- Needed: 100,000 a year.
- Frees a plug from its cage: pulled 2 mm rearward, it lifts two side flaps (7 N each) off their shoulders. At most 30 N in all.
- Datum: x from nose, y from centre, z from underside (mm).
- Shoulders: x 33.8, locking edge y ±8.775. Plug sides y ±9.175; nothing may stand proud.
- Channels in the plug's sides: z 1.15–7.35, floor y ±8.575, deepening to ±7.625 ahead of x 43. Behind x 65.5 they open upward; the plug's top is z 8.5. Ahead of the shoulders only a notch continues, x 29–33.8, z 3.25–5.25. Undercut grooves x 35–40.8, z 0.65–7.85, y 7.625–8.225.
- Return springs: 1.8 diameter, y ±6.5, z 4.25, front ends x 47.4, 2.6 N each when pulled. Their slots start at x 47.0.
- Rear stop slots: x 64.75–69.8, down to z −0.15.
- A soft grip surrounds its top, z 8.7–11.9, x 64.4–73.

Channels only 0.6 deep call for thin, strong metal. I use 0.4 stainless 301 strip, three-quarter hard, made in a progressive die as one U, so both flaps lift together.

Each arm dips 1 mm to lie under its flap, then climbs a 28° ramp. The crest's outer face is at y 9.075: 0.3 beyond the locking edge, yet inside the plug's side. With friction of 0.4 the flaps take 14 x (tan 50° + 0.4) = 22 N, and the springs 5 N. The tip turns back in and props the crest from the pocket floor.

Keepers on both edges run in the undercut grooves, so the arm can't spring outward. A finger lanced from each arm pushes the spring and stops the return stroke. Lugs on the lower edge stop the pull; at 15 N each they see 13 MPa in shear. The bridge carries a tail with two 1.5 holes to key the grip.

CAD program (CadQuery, mm):

```python
"""Release slider."""

from math import radians, sin, tan
import cadquery as cq

WIDTH, HEIGHT, LENGTH = 18.35, 8.5, 72.4
SIDE, MID = WIDTH / 2, HEIGHT / 2
CORNER_R = 1
STRIP = 0.4
BEND_R = 4 * STRIP
ARM_Y, ARM_Z = SIDE - 0.05, (1.3, 7.2)  # outer face; lower and upper edge
LUG_X, LUG_Z = (64.9, 67.8), 0
BRIDGE_X = (66, 69.4)
BRIDGE_Z = 11.2
EAR_Z = 8.7
TAIL_END, TAIL_Y = 72, 6  # the bridge's tail
KEY_HOLE_X, KEY_HOLE_D, KEY_HOLE_PITCH = 69, 1.5, 4.5  # holes that key the tail into the tab
ARM_X, JOG_X, JOG, JOG_ANGLE = 35.4, 42.4, 1, 30  # the arm dips under the cage's flap
KEEPER_X, KEEPER_HEIGHT = 38.4, 0.55  # from ARM_X to here both edges run behind lips of the shells
LIFT_X, LIFT, LIFT_ANGLE = 34.1, 0.95, 28  # ramp that lifts the flap past the shoulder; its crest stays inside the shell
CREST_X = 30.8
TIP_X = 29.4
TIP_ANGLE = 35
TIP_WIDTH = 1.7
PUSHER_X, PUSHER_Y, PUSHER_WIDTH = 47.4, 5.7, 1.6  # finger on the spring
WINDOW_X, LANCE_GAP = (44, 49.4), 0.7


def both_sides(points):
    """An outline that is symmetric about the x axis, from one half."""
    return [(x, -y) for x, y in points] + points[::-1]


def rounded(workplane, corners):
    """A closed outline through corners given as x, y and radius; the first one is sharp."""
    points = [cq.Vector(x, y) for x, y, _ in corners]
    outline = workplane.moveTo(points[0].x, points[0].y)
    for i in range(1, len(corners)):
        corner, r = points[i], corners[i][2]
        if r == 0:
            outline = outline.lineTo(corner.x, corner.y)
            continue
        back = (points[i - 1] - corner).normalized()
        ahead = (points[(i + 1) % len(points)] - corner).normalized()
        half = back.getAngle(ahead) / 2
        start, end = corner + back * (r / tan(half)), corner + ahead * (r / tan(half))
        middle = corner + (back + ahead).normalized() * (r / sin(half) - r)
        outline = outline.lineTo(start.x, start.y).threePointArc((middle.x, middle.y), (end.x, end.y))
    return outline.close()


def bent_strip(line):
    """Corners and radii round a strip of sheet, from the corners of its middle line."""
    points = [cq.Vector(x, y) for x, y in line]
    steps = [(b - a).normalized() for a, b in zip(points, points[1:])]
    normals = [cq.Vector(-step.y, step.x) for step in steps]
    left, right = [], []
    for p, n0, n1 in zip(points, normals[:1] + normals, normals + normals[-1:]):
        mitre = (n0 + n1) * (STRIP / 2 / (1 + n0.dot(n1)))
        turn = n0.cross(n1).z
        if turn == 0:  # an end of the strip
            r_left = r_right = 0
        elif turn > 0:
            r_left, r_right = BEND_R, BEND_R + STRIP
        else:
            r_left, r_right = BEND_R + STRIP, BEND_R
        left.append((p.x + mitre.x, p.y + mitre.y, r_left))
        right.append((p.x - mitre.x, p.y - mitre.y, r_right))
    return left + right[::-1]


def arm_line():
    """Corners of the middle of a slider's arm, seen from above, from the rear to the tip."""
    y = ARM_Y - STRIP / 2
    dip, crest = y - JOG, y - JOG + LIFT
    return [(LENGTH, y), (JOG_X, y), (JOG_X - JOG / tan(radians(JOG_ANGLE)), dip),
            (LIFT_X, dip), (LIFT_X - LIFT / tan(radians(LIFT_ANGLE)), crest),
            (CREST_X, crest), (TIP_X, crest - (CREST_X - TIP_X) * tan(radians(TIP_ANGLE)))]


def arm_outline():
    """x, z and corner radius round an arm, from the front of its ear to the back of it."""
    (low, high), r = ARM_Z, STRIP / 2
    tip_low, tip_high = MID - TIP_WIDTH / 2, MID + TIP_WIDTH / 2
    keeper_low, keeper_high = low - KEEPER_HEIGHT, high + KEEPER_HEIGHT
    return [(BRIDGE_X[0], high, STRIP), (KEEPER_X, high, r), (KEEPER_X, keeper_high, r), (ARM_X, keeper_high, r),
            (ARM_X, tip_high, STRIP), (TIP_X, tip_high, r), (TIP_X, tip_low, r), (ARM_X, tip_low, STRIP),
            (ARM_X, keeper_low, r), (KEEPER_X, keeper_low, r), (KEEPER_X, low, r), (LUG_X[0], low, r),
            (LUG_X[0], LUG_Z, STRIP), (LUG_X[1], LUG_Z, STRIP), (LUG_X[1], low, r), (LENGTH, low, r),
            (LENGTH, high, r), (BRIDGE_X[1], EAR_Z, STRIP)]


def make_release_slider():
    y, radius, bend_z = ARM_Y - STRIP / 2, BEND_R + STRIP / 2, BRIDGE_Z - STRIP - BEND_R

    # one arm, with its jog and ramp
    arm = rounded(cq.Workplane("XY"), bent_strip(arm_line())).extrude(bend_z)
    side = rounded(
        cq.Workplane("XZ"),
        [(BRIDGE_X[0], bend_z, 0), *arm_outline(), (BRIDGE_X[1], bend_z, 0)],
    ).extrude(-WIDTH)
    window = (
        cq.Workplane("XZ", origin=(sum(WINDOW_X) / 2, 0, MID))
        .rect(WINDOW_X[1] - WINDOW_X[0], PUSHER_WIDTH + 2 * LANCE_GAP)
        .extrude(-WIDTH)
        .edges("|Y")
        .fillet(STRIP / 2)
    )

    # the finger that pushes the spring
    finger_line = [(WINDOW_X[1], y), (PUSHER_X - STRIP / 2, y), (PUSHER_X - STRIP / 2, PUSHER_Y)]
    finger = rounded(
        cq.Workplane("XY", origin=(0, 0, MID)), bent_strip(finger_line)
    ).extrude(PUSHER_WIDTH / 2, both=True)

    # half of the bridge
    bridge_line = [(0, BRIDGE_Z - STRIP / 2), (y, BRIDGE_Z - STRIP / 2), (y, bend_z - STRIP)]
    bridge = rounded(
        cq.Workplane("YZ", origin=(BRIDGE_X[0], 0, 0)), bent_strip(bridge_line)
    ).extrude(BRIDGE_X[1] - BRIDGE_X[0])

    tail = (
        cq.Workplane("XY", origin=(0, 0, BRIDGE_Z))
        .polyline(both_sides([*((x, y - radius) for x in BRIDGE_X), (BRIDGE_X[1], TAIL_Y), (TAIL_END, TAIL_Y)]))
        .close()
        .extrude(-STRIP)
        .edges("|Z")
        .filter(lambda e: abs(e.Center().y) < TAIL_Y + 0.01)
        .fillet(CORNER_R)
    )
    key_holes = (
        cq.Workplane("XY", origin=(KEY_HOLE_X, 0, BRIDGE_Z - 2 * STRIP))
        .rarray(1, KEY_HOLE_PITCH, 1, 2)
        .circle(KEY_HOLE_D / 2)
        .extrude(3 * STRIP)
    )

    return (
        arm.intersect(side)
        .cut(window)
        .union(finger)
        .union(bridge)
        .mirror("XZ", union=True)
        .union(tail)
        .cut(key_holes)
    )


result = make_release_slider()
```
